This is the top member of a double door's frame. It carries a holding magnet, a closer and electric boxes. Measure x from its left end, y back from its front face, z from the floor.

- Frame: 1,212 wide, 2,100 high, 110 deep.
- Posts: inner walls at x 60 and 1,188; 20 mm stops behind y 56; tops at z 2,047. Joints end flush.
- Leaves: tops at z 2,036, backs at y 50. Leave 4 mm above and 6 mm behind.
- Magnet: top at z 2,020, M6 screws at x 685 and 905, y 80; pulls 2.7 kN forward.
- A 12.7 mm bolt rises 12 mm into the head at x 989, y 25.
- Rear, at z 2,050: closer, four M5 on 168 x 19 about x 280; M4 at x 682, 798, 837, 1,023, 1,065. M12 cable entries at x 105 and 590, z 2,048.
- Wall anchors at x 639 and 951, y 83, tightened from below.
- Separate plates behind hold all threads.
- 800 a year.

One sheet can form face, rebate, stop, soffit and back, so I fold the head from 1.9 mm S235 with five bends at 3 mm inside radius. It is laser cut first, because it has many holes and lengths change with the order.

The rebate's underside lies at z 2,040 and the stop's face at y 56, which gives the leaves their 4 and 6 mm. The soffit is at 2,020 for the magnet. The back rises 60 mm from there, enough to cover the fittings' threaded plates.

Both ends are notched over the posts, so the casing runs across the corners and the joints can be butt welded and ground flush. Beyond the post's inner wall the notch starts at y 55.5, 0.5 mm in front of the post's stop. Starting it at y 52, clear of the head's own bend, would leave a gap of 4 x 20 mm there, too wide for a butt weld in 1.9 mm sheet. A 3 mm chamfer on the sheet's corner at the post's wall clears the post's bend.

Since the threads are in the plates, the sheet has only clearance holes. The bolt gets a slot of 17.2 x 13.5 mm: loose along the door's width, where a leaf's position scatters, and close across it, so that the leaf does not rattle. Two 20 mm holes in the soffit let a socket reach the anchors.

The part in FreeCAD (millimetres):

```python
"""Head."""

import FreeCAD as App
import Part
from FreeCAD import Vector

SHIM = 0.76
FRAME_T = 1.9
BEND_R = 3  # inside radius
CLEAR = {4: 4.5, 5: 5.5, 6: 6.6, 8: 9, 12: 13}  # clearance holes, ISO 273
HEIGHT, CASING, CASING_R, GAP = 2100, 60, 24, 4
LEAF_W, SIDE_W = 902, 214
LEAF_X = CASING + GAP
SIDE_X = LEAF_X + LEAF_W + GAP
OPEN_X, OPEN_Z = SIDE_X + SIDE_W + GAP, HEIGHT - CASING
WIDTH, JAMB_H = OPEN_X + CASING_R, OPEN_Z + 7  # the corners are butt welded and ground flush
RETURN, REBATE, STOP, DEPTH = 12, 56, 20, 110  # frame section
JAMB_BACK, HEAD_BACK = 24, 40
NOTCH_Y, NOTCH_CHAMFER = 55.5, 3  # the notch leaves a weld gap to the jambs' stops, and the chamfer clears their bends
SOFFIT_Y, SOFFIT_Z = (REBATE + DEPTH) / 2, OPEN_Z - STOP
STRAP_W = 40
CAP_D = 20
LEAF_T = 50
MID = LEAF_T / 2
CONDUIT_D = 12.7
BOLT_X = 19
BOLT_BORE = 13.2
MAGNET_X = 795
MAGNET_L = 250
MAGNET_T = 26
MAGNET_HOLES = (-110, 110)
ARMATURE_T = 12
RUBBER_SET = 3.3
WASHER_Y = LEAF_T + 2 * SHIM  # shims are added or left out to set the seals' squeeze
POLE_Y = WASHER_Y + RUBBER_SET + ARMATURE_T
MAGNET_Y = POLE_Y + MAGNET_T / 2
MAGNET_PLATE_L = MAGNET_L + 20
HEAD_ANCHOR_X = [MAGNET_X + s * ((MAGNET_PLATE_L + STRAP_W) / 2 + 1) for s in (-1, 1)]
FITTING_Z, CLOSER_X, HEAD_GLAND_X, CONTROLLER_X, SUPPLY_X, EARTH_X = 2050, 280, 590, 740, 930, 1065
CONTROLLER_L = 100
SUPPLY_L = 170
CLOSER_HOLES = [(x, z) for x in (-84, 84) for z in (-9.5, 9.5)]  # the closer's 168 x 19 pattern
CLOSER_SCREWS = [(CLOSER_X + x, FITTING_Z + z) for x, z in CLOSER_HOLES]
BOX_SCREWS = [(x + s * (l / 2 + 8), FITTING_Z) for x, l in ((CONTROLLER_X, CONTROLLER_L), (SUPPLY_X, SUPPLY_L)) for s in (-1, 1)]
LOOP_X = 105
HEAD_GLAND_Z = OPEN_Z + FRAME_T + CONDUIT_D / 2
GLAND_D = 12


def cut_box(x, y, z):
    """The room between two values on each axis, for a notch."""
    size = [abs(a - b) for a, b in (x, y, z)]
    return Part.makeBox(*size, Vector(min(x), min(y), min(z)))


def fillet_bends(body, points, radius):
    """Round the edges along x that pass through the given (y, z) points."""

    def at_bend(edge):
        c = edge.CenterOfMass
        return any(abs(c.y - y) < 0.01 and abs(c.z - z) < 0.01 for y, z in points)

    return body.makeFillet(radius, [edge for edge in body.Edges if at_bend(edge)])


HEAD_THREADS = [(x, z, 5) for x, z in CLOSER_SCREWS] + [(x, z, 4) for x, z in BOX_SCREWS] + [(EARTH_X, FITTING_Z, 4)]
HEAD_THREADS += [(x, HEAD_GLAND_Z, GLAND_D) for x in (LOOP_X, HEAD_GLAND_X)]

# Return, casing, rebate, stop, soffit and back, as (y, z) along the two sides of the sheet
t = FRAME_T
face = [
    (RETURN, HEIGHT),
    (0, HEIGHT),
    (0, OPEN_Z),
    (REBATE, OPEN_Z),
    (REBATE, SOFFIT_Z),
    (DEPTH, SOFFIT_Z),
    (DEPTH, OPEN_Z + HEAD_BACK),
]
rear = [
    (RETURN, HEIGHT - t),
    (t, HEIGHT - t),
    (t, OPEN_Z + t),
    (REBATE + t, OPEN_Z + t),
    (REBATE + t, SOFFIT_Z + t),
    (DEPTH - t, SOFFIT_Z + t),
    (DEPTH - t, OPEN_Z + HEAD_BACK),
]
section = Part.makePolygon([Vector(0, y, z) for y, z in face + rear[::-1] + face[:1]])
head = Part.Face(section).extrude(Vector(WIDTH, 0, 0))
# the bend from rebate to stop turns the other way
head = fillet_bends(head, [rear[1], rear[2], face[3], rear[4], rear[5]], BEND_R)
head = fillet_bends(head, [face[1], face[2], rear[3], face[4], face[5]], BEND_R + t)

for end, wall, s in ((0, CASING, 1), (WIDTH, OPEN_X, -1)):  # notched over the jambs
    head = head.cut(cut_box((end, wall), (0, DEPTH), (SOFFIT_Z, JAMB_H)))
    head = head.cut(cut_box((end, wall + s * STOP), (NOTCH_Y, DEPTH), (SOFFIT_Z, JAMB_H)))
    corner = [(wall, NOTCH_Y - NOTCH_CHAMFER), (wall, NOTCH_Y), (wall + s * NOTCH_CHAMFER, NOTCH_Y)]
    outline = Part.makePolygon([Vector(x, y, SOFFIT_Z) for x, y in corner + corner[:1]])
    head = head.cut(Part.Face(outline).extrude(Vector(0, 0, JAMB_H - SOFFIT_Z)))
head = head.cut(cut_box((0, CASING - JAMB_BACK), (NOTCH_Y, DEPTH), (JAMB_H, HEIGHT)))

slot_r = (BOLT_BORE + 0.3) / 2
slot_end = (BOLT_BORE + 4) / 2
x1, x2 = [SIDE_X + BOLT_X + s * (slot_end - slot_r) for s in (-1, 1)]
a = Vector(x1, MID - slot_r, SOFFIT_Z)
b = Vector(x2, MID - slot_r, SOFFIT_Z)
c = Vector(x2, MID + slot_r, SOFFIT_Z)
d = Vector(x1, MID + slot_r, SOFFIT_Z)
slot = Part.Wire([
    Part.LineSegment(a, b).toShape(),
    Part.Arc(b, Vector(x2 + slot_r, MID, SOFFIT_Z), c).toShape(),
    Part.LineSegment(c, d).toShape(),
    Part.Arc(d, Vector(x1 - slot_r, MID, SOFFIT_Z), a).toShape(),
])
soffit_holes = [Part.Face(slot).extrude(Vector(0, 0, STOP + FRAME_T))]
for x in MAGNET_HOLES:
    soffit_holes.append(Part.makeCylinder(CLEAR[6] / 2, STOP + FRAME_T, Vector(MAGNET_X + x, MAGNET_Y, SOFFIT_Z)))
for x in HEAD_ANCHOR_X:
    soffit_holes.append(Part.makeCylinder(CAP_D / 2, STOP + FRAME_T, Vector(x, SOFFIT_Y, SOFFIT_Z)))
head = head.cut(soffit_holes)

back_holes = []
for x, z, d in HEAD_THREADS:
    back_holes.append(Part.makeCylinder(CLEAR[d] / 2, FRAME_T, Vector(x, DEPTH, z), Vector(0, -1, 0)))
head = head.cut(back_holes)

result = head.removeSplitter()
Part.show(result)
```
